One arm carries one motor of a racing quadcopter. Measure x along it from the frame's middle, and y across it toward the craft's long axis.

The motor's axis is at x 115. It takes four M3 screws at 45° to the arm, on circles of 16 to 19 mm, and needs an 8 mm opening for its shaft end. Two flat plates clamp the arm as far out as x 40, with M3 screws from above at (35, 0) and (21.4, 2.4). A battery strap runs between them: stay out of the rectangle centred on the frame's middle, with a corner at (19.9, −3.1) and sides along and square to a line at −38.5°. The motor leads need a tie near mid-arm.

Thrust is 14 N; a 100 N knock up or down must leave no bend. The four corners are mirror images, and one spare must serve them all. Limit 20 g, wet grass, 8,000 a year.

The knock sets the section. At the outer screw the lever is 80 mm, and a 12 mm shank keeps 8.8 mm beside the hole. In 4 mm 7075-T6 that bears 500 × 23 / 80 = about 144 N. A 3 mm sheet would yield at about 80 N.

The arm is drilled and routed from sheet, then anodised black against the wet. It weighs about 16 g. Being flat, it can be turned over for the mirrored corners, so both screw holes are countersunk on both faces.

The root widens to 13.5 mm because the inner screw sits off centre, and a notch keeps it out of the strap's way. Four radial slots cover both screw circles round a 9 mm hole. The tie slot sits mostly in a 2.5 mm bulge on the edge, and takes only 0.8 mm from the shank.

The model, in build123d:

```python
"""Arm."""

from math import cos, radians, sin
from build123d import *

PLATE_T = 2
ARM_T = 4
LEAD_IN = 0.3
M3_CLEAR = 3.2
SLOT_W = 2  # for straps and ties
STACK = 30.5  # standard 30.5 x 30.5 M3 board pattern
REACH = 115
ARM_ANGLE = 38.5  # from the cross axis
ARM_W = 12
CLAMP_AT = 35  # outer screw
ROOT_W, ROOT_FROM, ROOT_TO, ROOT_RAMP = 13.5, 17, 24, 4  # wider round the inner screw
ROOT_NOTCH = (18, 11)  # as the frame's (x, y): leaves a tunnel for a 20 mm battery strap between the clamp plates
ROOT_NOTCH_R = 1.5
ROOT_TIP_R = 0.5
BULGE_AT, BULGE_FOOT, BULGE_TOP, BULGE_H, BULGE_R = 66.5, 21, 13, 2.5, 3
TIE_SLOT_L, TIE_SLOT_OUT = 11, 6.2
FLARE_FROM = -22
PAD_HEEL, PAD_SHOULDER, PAD_TOE = (-7, 11), (7.5, 12), (15.5, 4.5)
PAD_WAIST, PAD_END, PAD_R = 9.5, 13, 0.8
MOTOR_HOLE = 9
MOTOR_PCD = (16, 19)  # standard 16 x 19 M3 motor pattern, either way round
OVER = (180, 0, 0)


def polar(start, length, angle):
    return (start[0] + length * cos(radians(angle)), start[1] + length * sin(radians(angle)))


def turned(point, angle):
    return polar(polar((0, 0), point[0], angle), point[1], angle + 90)


def round_off(sketch, corners, radius):
    """Fillets the sketch's corner nearest to each point."""
    fillet([sketch.vertices().sort_by_distance((*at, 0))[0] for at in corners], radius)


ARM_HOLES = [(CLAMP_AT, 0), turned((STACK / 2, STACK / 2), -ARM_ANGLE)]


def screw_holes(places, z=PLATE_T, turn=(0, 0, 0)):
    """M3 clearance holes with a lead-in on the face that the screws come from."""
    with Locations(*[Location((x, y, z), turn) for x, y in places]):
        CounterSinkHole(M3_CLEAR / 2, M3_CLEAR / 2 + LEAD_IN, counter_sink_angle=90)


edge = ARM_W / 2
heel, shoulder, toe = [(REACH + along, across) for along, across in (PAD_HEEL, PAD_SHOULDER, PAD_TOE)]
points = [(x, side * y) for x, y in (heel, shoulder, toe) for side in (-1, 1)]
bulge = [(BULGE_AT - BULGE_FOOT / 2, edge), (BULGE_AT - BULGE_TOP / 2, edge + BULGE_H),
         (BULGE_AT + BULGE_TOP / 2, edge + BULGE_H), (BULGE_AT + BULGE_FOOT / 2, edge)]
ramp = [(ROOT_TO, ROOT_W - edge), (ROOT_TO + ROOT_RAMP, edge)]
# The notch's two sides lie along and across the frame
notch = turned(ROOT_NOTCH, -ARM_ANGLE)
tip = polar(notch, (edge + notch[1]) / cos(radians(ARM_ANGLE)), -90 - ARM_ANGLE)
butt = [polar(notch, (notch[0] - ROOT_FROM) / cos(radians(ARM_ANGLE)), 180 - ARM_ANGLE), (ROOT_FROM, ROOT_W - edge)]
flare = (REACH + FLARE_FROM, edge)
with BuildPart() as arm:
    with BuildSketch() as plan:
        with BuildLine():
            TangentArc(flare, heel, tangent=(1, 0))
            ThreePointArc(heel, (REACH, PAD_WAIST), shoulder)
            Line(shoulder, toe)
            mirror(about=Plane.XZ)
            ThreePointArc(toe, (REACH + PAD_END, 0), (toe[0], -toe[1]))
            Polyline((flare[0], -edge), tip, notch, *butt, *ramp, *bulge, flare)
        make_face()
        round_off(plan, [notch], ROOT_NOTCH_R)
        round_off(plan, [tip, *butt], ROOT_TIP_R)
        round_off(plan, bulge + ramp, BULGE_R)
        round_off(plan, points, PAD_R)
        with Locations((BULGE_AT, TIE_SLOT_OUT)):
            SlotOverall(TIE_SLOT_L, SLOT_W, mode=Mode.SUBTRACT)
        # Motor seat
        with Locations((REACH, 0)):
            Circle(MOTOR_HOLE / 2, mode=Mode.SUBTRACT)
            with PolarLocations(sum(MOTOR_PCD) / 4, 4, start_angle=45):
                SlotCenterToCenter((MOTOR_PCD[1] - MOTOR_PCD[0]) / 2, M3_CLEAR, mode=Mode.SUBTRACT)
    extrude(amount=ARM_T)
    screw_holes(ARM_HOLES, ARM_T)
    screw_holes(ARM_HOLES, 0, OVER)  # two of the arms lie the other way up

result = arm.part
```
